- Closes the rear of a pump's oil-filled crankcase, and carries the oil gauge and the drain.
- Datum: the upright joint face, at the height of the shaft.
- Crankcase: 128 x 104 mm outside. The opening is 117.6 x 93.4 mm with its corners cut off at 45 degrees, 14.3 mm along each side, to clear four tapped M6 holes at ±55.5 mm across and ±44.5 mm up and down.
- Oil: 0.55 l, standing 7.5 mm below the shaft; the sump's floor is 46.7 mm below it. The case is vented, so there is no pressure.
- Gauge: M20 x 1.5, 10 mm of thread, on a 26 mm flat gasket.
- Drain plug: G1/4, 9 mm of thread, sealed by a 13.5 x 2 mm O-ring.
- Oil splash inside, water spray outside.
- One per pump, 5,000 a year.

The cover must seal, show the level and drain nearly everything. It is die cast in A380 with both ports cored, milled on two sides and powder coated.

A dish 16 mm deep, 3.5 mm thick at the back and 4.3 mm at its 10 degree sides, stiffens it and leaves the die easily. Two bosses rise to 18 mm: the gauge's full 10 mm of thread fits in one, at the oil level. The drain sits 40 mm below the shaft, so the lower edge of its bore is 0.8 mm above the sump's floor.

A groove 2.1 mm wide and 1.15 mm deep squeezes a 1.5 mm O-ring cord by 23%. It follows the cut corners and passes inside the screw holes with 0.8 mm to spare, so oil can't reach the screws. These stand on lugs 7 mm high, while the flange is only 4 mm thick.

The part in CadQuery (millimetres):

```python
"""Rear cover, laid on its joint face: z points out of the pump, and y up from the height of the shaft.
The heights named _Z are measured along y."""

from math import radians, sqrt, tan
import cadquery as cq

CAST_DRAFT = 2
REAR_W, REAR_H, CAMBER = 128, 104, 1.5
REAR_SCREW_Y = 55.5
REAR_SCREW_Z = 44.5
CORNER_R = 6.5
SCREW_HOLE_D = 6.6
LID_T, LID_LUG_H = 4, 7
LID_H, LID_BOSS_H, LID_WALL, LID_SLOPE = 16, 18, 3.5, 10
LID_DISH, LID_GROOVE, GROOVE_W, GROOVE_DEPTH = (117, 93, 87), (121.2, 97.4, 92.7, 8), 2.1, 1.15  # width, height, corner, radius
GAUGE_THREAD, DRAIN_THREAD, DRAIN_RING_SEAT = (20, 1.5, 10), (13.16, 1.337, 10), (18.2, 1.55)  # G1/4 drain
GAUGE_Z, DRAIN_Z = -7.5, -40  # the gauge at the level of 0.55 l, the drain on the floor of the sump
SIDES = (-1, 1)
REAR_HOLES = [(a * REAR_SCREW_Y, b * REAR_SCREW_Z) for a in SIDES for b in SIDES]


def slope(angle):
    return tan(radians(angle))


def holes(body, places, top, *steps):
    """Cuts a stepped hole of (diameter, depth) below each place."""
    for d, depth in steps:
        tool = cq.Workplane("XY", origin=(0, 0, top)).pushPoints(places).circle(d / 2).extrude(-depth)
        body = body.cut(tool)
    return body


def tap_drill(thread):
    """The core hole of a thread."""
    steps = 20 if thread[0] < 14 else 4
    return round((thread[0] - thread[1]) * steps) / steps


def tapped(thread, drilled=0):
    """The steps of a tapped hole: the thread, and the tap drill 2 pitches deeper at least."""
    d, pitch, depth = thread
    return (d, depth), (tap_drill(thread), max(depth + 2 * pitch, drilled))


def octagon(width, height, corner, r):
    """A rectangle whose corners are cut along x + y = corner, and rounded."""
    x, y = width / 2, height / 2
    points = [
        (x, x - corner), (x, corner - x), (corner - y, y), (y - corner, y),
        (-x, corner - x), (-x, x - corner), (y - corner, -y), (corner - y, -y),
    ]
    return cq.Sketch().polygon([*points, points[0]]).vertices().fillet(r)


def case_section(z):
    """A quarter of the case's section at a height: its top falls in a flat arc."""
    inset = z * slope(CAST_DRAFT)
    w = REAR_W / 2 - inset
    h = REAR_H / 2 - inset
    start = cq.Vector(0, h, z)
    end = cq.Vector(w - h * slope(CAST_DRAFT), h - CAMBER, z)
    top = cq.Edge.makeTangentArc(start, cq.Vector(1, 0, 0), end)
    sides = cq.Wire.makePolygon([end, cq.Vector(w, 0, z), cq.Vector(0, 0, z), start])
    section = cq.Wire.assembleEdges([top, *sides.Edges()])
    corner = max(section.Vertices(), key=lambda v: v.X + v.Y)
    return section.fillet2D(CORNER_R, [corner])


def lid_casting():
    """The rear cover before it is machined, with its joint face on z = 0."""
    inside = (LID_DISH[0] - 2 * LID_WALL, LID_DISH[1] - 2 * LID_WALL, LID_DISH[2] - LID_WALL * sqrt(2))
    bosses = ((GAUGE_Z, GAUGE_THREAD[0] + 8, LID_BOSS_H - GAUGE_THREAD[2]), (DRAIN_Z, DRAIN_RING_SEAT[0] + 3, 1))

    hollow = (
        cq.Workplane("XY", origin=(0, 0, -1))
        .placeSketch(octagon(*inside, 6))
        .extrude(LID_H - LID_WALL + 1, taper=LID_SLOPE)
        .faces(">Z").edges().fillet(1.5)
    )
    for z, d, foot in bosses:
        hollow = hollow.cut(cq.Solid.makeCone(d / 2 - 1, d / 2, LID_H - foot, cq.Vector(0, z, foot)))

    dish = (
        cq.Workplane("XY", origin=(0, 0, LID_T))
        .placeSketch(octagon(*LID_DISH, 9))
        .extrude(LID_H - LID_T, taper=LID_SLOPE)
    )
    lid = (
        cq.Workplane(obj=cq.Solid.makeLoft([case_section(0), case_section(LID_T)]))
        .mirror("XZ", union=True)
        .mirror("YZ", union=True)
        .union(dish)
        .faces(">Z").edges().fillet(3)
    )
    for z, d, _ in bosses:
        lid = lid.union(cq.Solid.makeCone(d / 2 + 0.5, d / 2, LID_BOSS_H - LID_T, cq.Vector(0, z, LID_T)))
    lid = lid.cut(hollow)
    for x, y in REAR_HOLES:
        lid = lid.union(cq.Solid.makeCone(CORNER_R + 0.8, CORNER_R + 0.4, LID_LUG_H, cq.Vector(x, y, 0)))
    return lid


def groove_flank(side):
    width, height, corner, r = LID_GROOVE
    return octagon(width + side * GROOVE_W, height + side * GROOVE_W, corner + side * GROOVE_W / sqrt(2), r + side * GROOVE_W / 2)


groove = (
    cq.Workplane("XY").placeSketch(groove_flank(1)).extrude(GROOVE_DEPTH)
    .cut(cq.Workplane("XY").placeSketch(groove_flank(-1)).extrude(GROOVE_DEPTH))
)
lid = lid_casting().cut(groove)
lid = holes(lid, REAR_HOLES, LID_LUG_H, (SCREW_HOLE_D, LID_LUG_H))
lid = holes(lid, [(0, GAUGE_Z)], LID_BOSS_H, (GAUGE_THREAD[0], GAUGE_THREAD[2]))
lid = holes(lid, [(0, DRAIN_Z)], LID_BOSS_H, DRAIN_RING_SEAT, *tapped(DRAIN_THREAD, LID_BOSS_H))

result = lid
```
